This closes a robot's base from below, carries its electrics and stands on its feet. x from the middle, y from the deck's front edge.

- Side walls: M4 threads at x ±290, y 45, 155, 265, 375, 500; recess to x ±296.3, 3 high. Length 525.
- Feet: M8 studs at x ±252, y 30 and 495.
- M4 units: drivers at x ±40 and ±230, y 242 and 354; controller x −225 and −185, y 104 and 216; filter x 181 and 239, y 445; supply tray x 194 and 259, y 95 and 225.
- Screw heads 2.2 high under the tray: x 99 and 249, y 135 and 185.
- Circuit board, 7 above: M3 at x −57 and 53, y 110 and 220.
- Earth point: x 262, y 455.

A 60 mm fan at the rear draws air through. All units must unscrew from above. Loaded, the machine weighs 71 kg. One per machine, 300 a year.

A flat plate with many holes is laser work. Galvanised DX51D needs no paint, so earth tags and unit feet meet bare metal.

The recess allows 3 mm. Each foot carries 71 × 9.81 / 4 = 174 N, 32 inside the wall's face. That is 5.6 N m; over a strip some 64 wide it gives about 58 MPa, so a flat 3 mm sheet serves without folds.

Screws must go in from above with no nut to hold below. So the M4 units get 5.4 holes for clinch nuts, the board 4.2 holes for clinched standoffs, and the earth point a pressed stud. Those holes are drilled to size after cutting, since clinch parts need a true bore. Four 10 mm holes let the tray's screw heads sink in, so that the tray lies flat.

Air enters through 21 slots of 50 × 6 near the front. Their 6,100 mm² is more than twice the fan's opening, and the air then crosses the base on its way to the fan.

The model, in CadQuery:

```python
"""Floor."""

import cadquery as cq

CLEAR = {3: 3.4, 4: 4.5, 5: 5.5, 6: 6.6, 8: 9}
CLINCH = {3: (4.2, 6.3, 1.5), 4: (5.4, 7.9, 2)}
STUD_D = 4  # self-clinching earth studs
BOTH = (-1, 1)
BASE_W = 608
BASE_D = 525
HALF = BASE_W / 2
SIDE_T = 20
SIDE_IN = HALF - SIDE_T
FLOOR_T, FLOOR_HALF = 3, 296
FLOOR_SCREWS = [(s * (SIDE_IN + 6), y) for s in BOTH for y in (45, 155, 265, 375, 500)]
FLOOR_VENTS = [(x, 55) for x in range(-160, 161, 16)]  # air inlet
FEET = [(s * 252, y) for s in BOTH for y in (30, BASE_D - 30)]
SUPPLY_AT = (174, 160)
SUPPLY_HOLES = [(x, y) for x in (-75, 75) for y in (-25, 25)]
TRAY_HOLES = [(x, s * 65) for x in (20, 85) for s in BOTH]
TRAY_POCKET = 10
DRIVER_Y = 298
DRIVER_X = {"Z": -230, "X": -40, "Y1": 40, "Y2": 230}
DRIVER_HOLES = [(-56, 0), (56, 0)]
CONTROLLER_AT = (-205, 160)
CONTROLLER_HOLES = [(x, y) for x in (-20, 20) for y in (-56, 56)]
FILTER_AT = (210, 445)
FILTER_HOLES = [(-29, 0), (29, 0)]
EARTH_AT = (262, 455)
BOARD_AT = (-2, 165)
BOARD = (120, 120, 1.6)
BOARD_HOLES = [(i * (BOARD[0] / 2 - 5), j * (BOARD[1] / 2 - 5)) for i in BOTH for j in BOTH]


def shifted(points, by):
    return [(x + by[0], y + by[1]) for x, y in points]


DRIVER_SCREWS = [(x, DRIVER_Y + along) for x in DRIVER_X.values() for along, _ in DRIVER_HOLES]
UNIT_SCREWS = [*shifted(CONTROLLER_HOLES, CONTROLLER_AT), *shifted(FILTER_HOLES, FILTER_AT), *shifted(TRAY_HOLES, SUPPLY_AT)]

result = (
    cq.Workplane("XY")
    .center(0, BASE_D / 2)
    .box(2 * FLOOR_HALF, BASE_D - 0.4, FLOOR_T, centered=(True, True, False))
    .edges("|Z")
    .fillet(2)
    .faces(">Z")
    .workplane(origin=(0, 0, 0))
    .pushPoints(FLOOR_VENTS)
    .slot2D(44 + 6, 6, 90)
    .cutThruAll()
    .pushPoints(FLOOR_SCREWS)
    .hole(CLEAR[4])
    .pushPoints(shifted(SUPPLY_HOLES, SUPPLY_AT))
    .hole(TRAY_POCKET)
    .pushPoints(FEET)
    .hole(CLEAR[8])
    .pushPoints([*DRIVER_SCREWS, *UNIT_SCREWS])
    .hole(CLINCH[4][0])
    .pushPoints(shifted(BOARD_HOLES, BOARD_AT))
    .hole(CLINCH[3][0])
    .pushPoints([EARTH_AT])
    .hole(STUD_D)
)
```
